- Wall frame of a cabinet filter fan: seals the filter, keeps fingers off the rotor, carries cover and fan unit. Datum: fan axis, y up; z runs inward from the cover's face.
- Wall at z 7, sheet 1 to 3 mm, cut-out 291 to 293 mm square. Fitted from outside without tools, released from inside.
- Gasket 4.4 × 4.4 mm on a 307 mm square, corners R7; squeeze 25 to 40 %, about 80 N.
- Cover: back at z 2.5; sockets for 2.6 mm pins at x ±95 and ±147, y −158.6, z 4; between each pair, four saddles that rest on the pin, 4.5 mm wide at 11.5 mm pitch, centred on x ±121; latch barbs reach x ±139.9 at y 115, z 23.5; stay noses at x ±139.6, y −131, z 30 to 37, to be stopped at 40° open; two badge heads, 4 mm across, at x ±12, y 147.5, reach z 3.3.
- Filter 264 × 279 mm, rear at z 35.5.
- Fan unit, 2.4 kg: plate at z 40, edge notches 139.5 mm from the axis, diagonal windows 173 to 180 mm out, 2.6 mm thick; the capacitor's M8 stud, at x −121, y 90, reaches forward to z 42.
- Hub, 92 mm across, at z 56.
- Water jets; V-0; 20,000 a year.

The frame needs springs, seals and a grid in one piece, so I injection-mould it in PC-ABS V0, with 2.5 mm walls, thinned to 1.5 mm beneath the wings, and slides under the wings. The tray is 290.2 mm high at the wall and passes a 291 mm cut-out.

Four wings carry six tongues each. Their nearest edges lie 1.5 to 4.0 mm behind the flange in 0.5 mm steps, so one catches any sheet from 1 to 3 mm. Heels on the cut-out's edge stop them splaying. The walls beneath stay closed against unfiltered air.

A rib rises to z 33.9 and sinks 1.6 mm into the filter. Grid rings at 10 mm pitch, 2.4 mm wide, leave 7.6 mm slots, 20 mm from the hub. Within the ring at 13 mm radius, the spokes alone would leave quadrants about 10 mm wide, through which a fingertip could touch the turning hub. A further ring at 6 mm radius, also 2.4 mm wide, leaves gaps of 4.6 mm at most there.

Eight lugs centre the fan unit and the lower two bear its weight; four barbed hooks hold it on. The ledges and stops for the cover leave windows in the floor, each recessed for a sealing film.

The model, in build123d:

```python
"""Base."""

from math import radians, tan
from build123d import *

WALL = 2.5
DRAFT = 1
PLAY = 0.2
PANEL_Z = 7  # outer face of the cabinet's wall
FOOT = (Align.CENTER, Align.MIN)
UP = (Align.CENTER, Align.CENTER, Align.MIN)
CORNERS = [Rot(Z=45 + 90 * k) for k in range(4)]
FACE = 320
FACE_CORNER = 6
RIM_Z = 6.5
SLAT_Z = 19.5
LATCH_Y = 115
LATCH_Z = 22.5
LATCH_SLOPE = tan(radians(35))
STAY_X, STAY_Y, STAY_Z = 139.6, -131, 37  # two fins, whose noses end the cover's swing
STAY_BITE, STAY_FACE, STAY_RAKE = 1.6, 7, 20  # nose and stop are raked, so that load draws them together
RAKE = tan(radians(STAY_RAKE))
HINGE_X, HINGE_Y, HINGE_Z = 147, -158.6, 4  # low enough for the rim to swing clear of the wall
STUD_D, STUD_L, SOCKET_R, KNUCKLE = 2.6, 3, 2.7, 52  # the base's two knuckles take the place of the cover's lower rim
SADDLES, SADDLE_W, SADDLE_PITCH = 4, 4.5, 11.5  # the cover rests on each knuckle's pin with these
SADDLE_PLANES = [Plane.YZ.offset(HINGE_X - KNUCKLE / 2 + (k - (SADDLES - 1) / 2) * SADDLE_PITCH) for k in range(SADDLES)]
OPEN = 40
PEG_Y = 147.5
PEG_PITCH = 24
HEAD_D = 4
FLANGE, FLANGE_Z = 314, 3
TRAY, TRAY_HIGH, TRAY_STEP, BASE_Z = 285, 289, 210, 40
FLOOR_Z = BASE_Z - WALL
GASKET, GASKET_R, GASKET_Z = 307, 7, 4.8
GASKET_W = 4.4
GASKET_H = 4.4
LAND_X, LAND_FALL = 84, 0.7  # the flange's back falls away toward the sides, as room and draft under the wings
DRAIN_W, DIMPLE_X, DIMPLE_Y = 160, 151, (-85, -35, 35, 85)  # marks for M4 screws on a square of 302
TONGUES, TONGUE_PITCH, SLIT = 6, 5.5, 1
WING_W, WING_RECESS = TONGUES * TONGUE_PITCH, 1
WING_TIP_Y, WING_TIP_Z, WING_GRADE = 149.5, 11.4, 3  # the tongues' shoulders lie 1.5 to 4 behind the flange
WING_Y, WING_T, WING_KNEE_Z, WING_ROOT_Z = 145, 1.9, 28, 37  # from root to knee a tongue clears the cut-out
HEEL_Y, HEEL_T, HEEL_L = 147.5, 0.9, 1  # its heel springs against the cut-out's edge, and keeps it from splaying
GRID_W, GRID_H, GRID_R = 256, 258, 48
GRID_RINGS, GRID_EYE, GRID_PITCH, GRID_SPOKES, GRID_BAR = 15, 13, 10, 66, 2.4
GRID_CORE = 6  # radius of a further ring, which keeps fingertips out of the eye
GRID_RING, GRID_SPOKE = (4, 2), (4.5, 4)  # their depths in front of and behind the base's back
SEAL_SIDE, SEAL_END, SEAL_H = 1.6, 2.4, 3.6  # an endless rib, pressed 1.6 into the filter's strips and end folds
SEAL_EAR_X, SEAL_EAR_Y = 132.6, 116  # it runs round the hooks' windows
NIB_X, NIB_ROOT, NIB_W, NIB_WINDOW = 138.4, 141, 10, 4  # ledges for the latches, stops for the stays
STOP = [Vector(HINGE_Y, HINGE_Z) + Vector(STAY_Y - STAY_BITE * RAKE + down * tan(radians(DRAFT / 2)) - HINGE_Y, STAY_Z - down - HINGE_Z).rotate(Axis.Z, -OPEN) for down in (STAY_FACE, 0)]
NIBS = [(LATCH_Y, LATCH_Z), (STOP[0].X + NIB_W / 2, HINGE_Z + 0.8)]
PATCH_X, PATCH_W, PATCH_H, PATCH_T = 137.5, 8, 18, 0.25  # film over the four windows that the mould leaves beside the filter
PATCHES = [Pos(side * PATCH_X, y, BASE_Z - PATCH_T) for y, _ in NIBS for side in (1, -1)]
LUG_PITCH, LUG_W, LUG_T, LUG_H = 46, 9, 2.3, 4.5  # they centre the fan housing and bear its weight
LUG_PLAY, LUG_LEAD = 0.4, 0.8
NOTCH_X = 139.5
EYE_U1 = 180
WIRING = 135
DECK_Z = 52
CAP_U = 149
CAP_V = 22
HOOK_W, HOOK_H = 8, 9
POST_U0, POST_U1, POST_T, POST_FOOT = 173.8, 177, 2.4, 14
LEG_U, LEG_T, LEG_GAP, LEG_L = 178.7, 1.1, 1.2, 7
HOOK_GRIP, HOOK_BITE = 2.55, 1.2
BASE_BARB = (HOOK_GRIP, 0.45)  # its height, and the rise of its face: it wedges onto the plate and leaves no play
HOOK_WINDOW = 181.4
PRONG_GAP = 2.6
FILTER_H = 279
FILTER_T = 16
PLEATS = 36
PLEAT_STEP = FILTER_H / PLEATS / 2
SEAL_Y = FILTER_H / 2 - PLEAT_STEP  # the first and last folds at the rear
CAP_STUD = 10


def at(z):
    return Plane.XY.offset(z)


def clipped_square(size, corner):
    with BuildSketch() as square:
        Rectangle(size, size)
        chamfer(square.vertices(), corner)
    return square.sketch


def hooks(grip, wedge):
    """Four hooks that stand up from a plate under z = 0 and catch in the fan housing's windows."""
    tip, heel, bend, top = EYE_U1 + HOOK_BITE, grip - HEEL_L, grip + LEG_L, grip + HOOK_H
    with BuildPart() as hook:
        with BuildSketch(*[Plane(corner * Plane.XZ.location) for corner in CORNERS]):
            with BuildLine():
                roll = RadiusArc((POST_U1, 0), (POST_U1 - WALL, -WALL), WALL)
                post = Polyline(roll @ 1, (POST_U0, -WALL), (POST_U0, 0), (LEG_U - LEG_GAP - POST_T, top), (LEG_U + 0.3, top))
                leg = Polyline(post @ 1, (LEG_U + LEG_T, top - 1.2), (EYE_U1, grip + 3.5), (tip, grip + 1), (tip, grip + wedge),
                               (EYE_U1, grip), (EYE_U1, heel), (EYE_U1 - HEEL_T, heel), (LEG_U, bend))
                crook = ThreePointArc(leg @ 1, (LEG_U - LEG_GAP / 2, bend + LEG_GAP / 2), (LEG_U - LEG_GAP, bend))
                Line(crook @ 1, roll @ 0)
            make_face()
        extrude(amount=HOOK_W / 2, both=True)
        with BuildSketch(*[Plane(corner * Plane.YZ.offset((POST_U0 + POST_U1) / 2).location) for corner in CORNERS]):
            Trapezoid(POST_FOOT, HOOK_GRIP, 60, align=FOOT)
        extrude(amount=POST_T / 2, both=True)
    return hook.part


def hook_windows(start, wide, deep):
    with BuildPart() as windows:
        with BuildSketch(), Locations(*CORNERS), Locations((start, 0)):
            Rectangle(HOOK_WINDOW - start, wide, align=(Align.MIN, Align.CENTER))
        extrude(amount=-deep)
    return windows.part


def tray(inset, z0, z1):
    """The base's box, smaller by inset. Top and bottom step in under the wings."""
    with BuildPart() as box:
        for z in (z0, z1):
            more = (BASE_Z - z) * tan(radians(DRAFT)) - inset
            half = TRAY / 2 + more
            high = half if inset else half - WING_RECESS
            with BuildSketch(at(z)) as outline:
                Polygon((half, high), (0, high + 1.5), (-half, high), (-half, -high), (0, -high - 1.5), (half, -high), align=None)
                if inset:
                    fillet(outline.vertices().filter_by(lambda v: abs(v.X) > 1), 2 * inset)
                Rectangle(TRAY_STEP + 2 * more, TRAY_HIGH + 2 * more)
        loft(ruled=True)
    return box.part


def wing_section(x):
    """Outline in y and z of a wing. From the corner inward it grows longer and lower, for thinner sheet."""
    grade = WING_GRADE * (TRAY / 2 - x) / WING_W
    y, z, root = WING_TIP_Y - grade / 6, WING_TIP_Z - grade, WING_ROOT_Z - grade / 5
    wall, inner = TRAY / 2 - WING_RECESS - PLAY, WING_Y - WING_T - grade / 10
    return [(y, z), (y, z + 0.5), (y - 1.8, z + 6), (WING_Y + 0.2, WING_KNEE_Z), (WING_Y, BASE_Z), (wall, BASE_Z), (wall, root), (inner, root),
            (inner + 0.2, WING_KNEE_Z), (HEEL_Y - HEEL_T, z - HEEL_L), (HEEL_Y, z - HEEL_L), (HEEL_Y, z)]


def seal_outline(inside):
    """The outer (0) or inner (1) edge of the rib that the filter seals on."""
    with BuildSketch() as outline:
        less, end = 2 * inside * SEAL_END, SEAL_Y + SEAL_END / 2
        Rectangle(GRID_W + 2 * (1 - inside) * SEAL_SIDE, 2 * end - less)
        with GridLocations(0, end + SEAL_EAR_Y, 1, 2):
            Rectangle(2 * SEAL_EAR_X - less, end - SEAL_EAR_Y - less)
    return outline.sketch


def grid_bar(front, back):
    with BuildSketch() as bar:
        with Locations((0, BASE_Z)):
            Trapezoid(GRID_BAR, front, 88, rotation=180, align=FOOT)
            Trapezoid(GRID_BAR, back, 87, align=FOOT)
    return bar.sketch


def nib_windows():
    """The room behind each ledge and stop, out through the floor, where a patch seals it."""
    with BuildPart() as windows:
        for y, z in NIBS:
            with BuildSketch(at(BASE_Z)), Locations((0, y)), GridLocations(TRAY - 2 * WALL, 0, 2, 1):
                Rectangle(2 * NIB_WINDOW, NIB_W + 2)
            extrude(amount=z - 0.5 - BASE_Z, taper=DRAFT)
        add(tray(WALL, FLANGE_Z, BASE_Z), mode=Mode.INTERSECT)
    return windows.part


def gasket_outline():
    with BuildSketch() as outline:
        RectangleRounded(GASKET + GASKET_W, GASKET + GASKET_W, GASKET_R + GASKET_W / 2)
        RectangleRounded(GASKET - GASKET_W, GASKET - GASKET_W, GASKET_R - GASKET_W / 2, mode=Mode.SUBTRACT)
    return outline.sketch


with BuildPart() as wing:
    for x in (TRAY / 2, TRAY / 2 - WING_W):
        with BuildSketch(Plane.YZ.offset(x)):
            Polygon(*wing_section(x), align=None)
    loft(ruled=True)
    with BuildSketch(at(PANEL_Z)), Locations(((TRAY - WING_W + SLIT / 2) / 2, TRAY / 2)), GridLocations(TONGUE_PITCH, 0, TONGUES, 1):
        Rectangle(TONGUE_PITCH - SLIT, 30)
    extrude(amount=BASE_Z, taper=0.6, mode=Mode.INTERSECT)
    mirror(about=Plane.XZ)

tip = STAY_X - STAY_BITE
with BuildPart() as stop:  # its front is a ramp, which the stay passes once, when the cover is fitted
    with BuildSketch(Plane.YZ.offset(tip)):
        (y0, z0), (y1, z1) = [(point.X, point.Y) for point in STOP]
        Polygon((y0, z0), (y0, FLANGE_Z), (y0 + NIB_W, FLANGE_Z), (y0 + NIB_W - 0.2, z1), (y1, z1), align=None)
    extrude(amount=NIB_ROOT - tip)
    chamfer(stop.edges().group_by(Axis.Z)[0].sort_by(Axis.X)[0], STAY_BITE + 2 * PLAY)
    split(bisect_by=Plane((tip, y1, z1), z_dir=(STAY_FACE * RAKE, z0 - z1, y1 - y0)), keep=Keep.BOTTOM)

with BuildPart() as saddle_room:
    with BuildSketch(*SADDLE_PLANES), Locations((HINGE_Y, HINGE_Z)):
        edge = SOCKET_R + PLAY
        Polygon((0, -2), (edge + 2, -2), (edge, 0), (edge, 2), (0, 2), align=None)
    extrude(amount=SADDLE_W / 2 + 2 * PLAY, both=True)

with BuildPart() as fittings:  # those of one side
    add([wing.part, stop.part])
    with BuildSketch(Plane.XZ.offset(-LATCH_Y)):
        Polygon((NIB_ROOT, LATCH_Z - 6), (NIB_ROOT, LATCH_Z + (NIB_ROOT - NIB_X) * LATCH_SLOPE), (NIB_X, LATCH_Z), (NIB_X, LATCH_Z - 1), align=None)
    extrude(amount=NIB_W / 2, both=True)
    knuckle = Plane.YZ.offset(HINGE_X - KNUCKLE / 2)
    with BuildSketch(knuckle), Locations((HINGE_Y, HINGE_Z - STUD_D / 2)):
        Rectangle(-HINGE_Y - (GASKET + GASKET_W) / 2, STUD_D, align=Align.MIN)
        Rectangle(12, GASKET_Z - HINGE_Z + STUD_D / 2, align=Align.MIN)
    extrude(amount=KNUCKLE / 2 - PLAY, both=True)
    add(saddle_room.part, mode=Mode.SUBTRACT)
    with BuildSketch(knuckle), Locations((HINGE_Y, HINGE_Z)):
        Circle(STUD_D / 2)
    extrude(amount=KNUCKLE / 2 + STUD_L, both=True)
    with BuildSketch(knuckle), Locations((HINGE_Y, HINGE_Z)):  # a spine backs the pin, level with the cover's rim
        Trapezoid(STUD_D, RIM_Z - HINGE_Z, 87, align=FOOT)
    extrude(amount=KNUCKLE / 2 - PLAY, both=True)

with BuildPart() as grid:
    with BuildSketch(Plane.XZ), Locations((GRID_CORE, 0), *[(GRID_EYE + k * GRID_PITCH, 0) for k in range(GRID_RINGS)]):
        add(grid_bar(*GRID_RING))
    revolve()
    with BuildSketch(Plane.XZ), GridLocations(GRID_SPOKES, 0, 3, 1):
        add(grid_bar(*GRID_SPOKE))
    with BuildSketch(Plane.YZ):
        add(grid_bar(*GRID_SPOKE))
    extrude(amount=TRAY / 2, both=True)
    for z, more in ((SLAT_Z + FILTER_T, 1), (BASE_Z, 2), (BASE_Z + 7, -30)):  # it falls back from the inlet bell
        with BuildSketch(at(z)):
            RectangleRounded(GRID_W + more, GRID_H + more, GRID_R)
    loft(ruled=True, mode=Mode.INTERSECT)
    with Locations(Rot(Z=WIRING) * Pos(CAP_U, CAP_V, DECK_Z - CAP_STUD - 0.5)):  # and from the capacitor's nut
        Cone(8.5, 14, 5, align=UP, mode=Mode.SUBTRACT)

with BuildPart() as seal:
    for inside, taper, mode in ((0, DRAFT, Mode.ADD), (1, -DRAFT, Mode.SUBTRACT)):
        with BuildSketch(at(FLOOR_Z)):
            add(seal_outline(inside))
        extrude(amount=-SEAL_H, taper=taper, mode=mode)

with BuildPart() as lug:
    with BuildSketch(at(BASE_Z)):
        Rectangle(LUG_T, LUG_W, align=(Align.MIN, Align.CENTER))
    extrude(amount=LUG_H, taper=DRAFT)
    chamfer(lug.edges().group_by(Axis.Z)[-1].sort_by(Axis.X)[0], LUG_LEAD)

with BuildPart() as base:
    with BuildSketch(at(FLANGE_Z)):
        add(clipped_square(FLANGE, FACE_CORNER - 1))
        with Locations((0, -(GASKET + GASKET_W) / 2)):  # room for the cover's hinge
            Rectangle(FACE, 5, align=(Align.CENTER, Align.MAX), mode=Mode.SUBTRACT)
    extrude(amount=PANEL_Z - FLANGE_Z)
    with BuildSketch(at(GASKET_Z)):
        add(gasket_outline())
        with PolarLocations(FLANGE / 2, 3, 180, 270):  # the groove has no outer lip at the sides and below
            Rectangle(GASKET_W, 2 * WING_TIP_Y + 3)
    extrude(amount=GASKET_H, mode=Mode.SUBTRACT)
    with BuildSketch(Plane.XZ):
        for side in (1, -1):
            Polygon((side * LAND_X, PANEL_Z), (side * FACE / 2, PANEL_Z - LAND_FALL), (side * FACE / 2, PANEL_Z), align=None)
    extrude(amount=FACE / 2, both=True, mode=Mode.SUBTRACT)
    add(tray(0, FLANGE_Z, BASE_Z))
    add(tray(WALL, FLANGE_Z, FLOOR_Z), mode=Mode.SUBTRACT)
    with BuildSketch(at(FLANGE_Z)):
        with Locations((0, -TRAY_HIGH / 2)):  # drain
            Rectangle(DRAIN_W, 30)
        with Locations(*[(x, -DIMPLE_X) for x in DIMPLE_Y]):  # it leaves a land round each mark
            Circle(4, mode=Mode.SUBTRACT)
        with PolarLocations(DIMPLE_X, 4), Locations(*[(0, y) for y in DIMPLE_Y]):  # drilling marks for screw fixing
            Circle(2)
        with Locations((0, PEG_Y)), GridLocations(PEG_PITCH, 0, 2, 1):  # room for the badge's heads
            Circle(HEAD_D / 2 + 0.6)
    extrude(amount=0.8, mode=Mode.SUBTRACT)
    with BuildSketch(at(FLOOR_Z)):
        RectangleRounded(GRID_W, GRID_H, GRID_R)
    extrude(amount=WALL, mode=Mode.SUBTRACT)
    add([nib_windows(), saddle_room.part, saddle_room.part.mirror(Plane.YZ)], mode=Mode.SUBTRACT)
    add([grid.part, seal.part, fittings.part, fittings.part.mirror(Plane.YZ)])
    with Locations(*PATCHES):
        Box(PATCH_W + 2 * PLAY, PATCH_H + 2 * PLAY, PATCH_T, align=UP, mode=Mode.SUBTRACT)
    with PolarLocations(NOTCH_X + LUG_PLAY, 4), GridLocations(0, LUG_PITCH, 1, 2):
        add(lug.part)
    with Locations((0, 0, BASE_Z)):
        add(hook_windows(POST_U1, HOOK_W, WALL + SEAL_H), mode=Mode.SUBTRACT)
        add(hooks(*BASE_BARB))
        with Locations(*CORNERS[:2]), Locations((EYE_U1 + HOOK_BITE, 0)):  # the upper barbs have two prongs
            Box(2 * HOOK_BITE, PRONG_GAP, HOOK_H, align=UP, mode=Mode.SUBTRACT)

result = base.part
```
